- Hides the screws at a robot's wrist seams and keeps dust and splashes out (IP54).
- Datum: the seam's axis, and the shoulder at one end of the band's seat.
- The seat is a cylinder, 86 mm across, with the countersunk heads of eight M3 screws just below its surface. It is 11.5 mm long.
- The next link's flat end face stands 12 mm from the datum. It is flat out to 89.4 mm across.
- At three of the four seams that face turns against the seat, at up to 180°/s.
- The neighbours are 89.4 to 90 mm across outside, and the band should lie level with them within 0.5 mm.
- It must go on over a 90 mm barrel, and come off for service.
- 4,000 a year.

The band has to stretch over 90 mm and then grip 86 mm, so I mould it as a closed ring in NBR, which stands the grease its lip needs. Its bore is 85.14 mm: 1 % of stretch holds it on the seat, and fitting takes 5.7 %. At 2 mm thick it ends at 90 mm, at most 0.3 mm proud of a neighbour. One side tapers to a lip that is moulded 12.4 mm from the other edge. The 1 % of stretch narrows the band by half a percent, 0.06 mm, so the lip presses on the end face with 0.34 mm of squeeze. The lip's land is only 0.5 mm wide, to keep drag low. At 180°/s it rubs at 0.044 × 3.14 = 0.14 m/s.

CAD program (OpenSCAD, mm):

```openscad
// Wrist band.

$fn = 200;

EDGE = 0.3;
BAND_WIDTH = 12;
BAND_THICK = 2;
BAND_STRETCH = 0.01;
BAND_LIP = 1.4;
BAND_LAND = 0.5;
BAND_SQUEEZE = 0.4;

d = 90;
collar_r = d / 2 - BAND_THICK;

inner = round(collar_r * (1 - BAND_STRETCH) * 100) / 100;
tip = BAND_WIDTH + BAND_SQUEEZE;
outer = inner + BAND_THICK;

module cover() {
    rotate_extrude()
        polygon([
            [inner, 0],
            [outer - EDGE, 0],
            [outer, EDGE],
            [outer, tip - BAND_LAND],
            [outer - BAND_LAND, tip],
            [outer - 2 * BAND_LAND, tip],
            [inner, tip - BAND_LIP]
        ]);
}

cover();
```
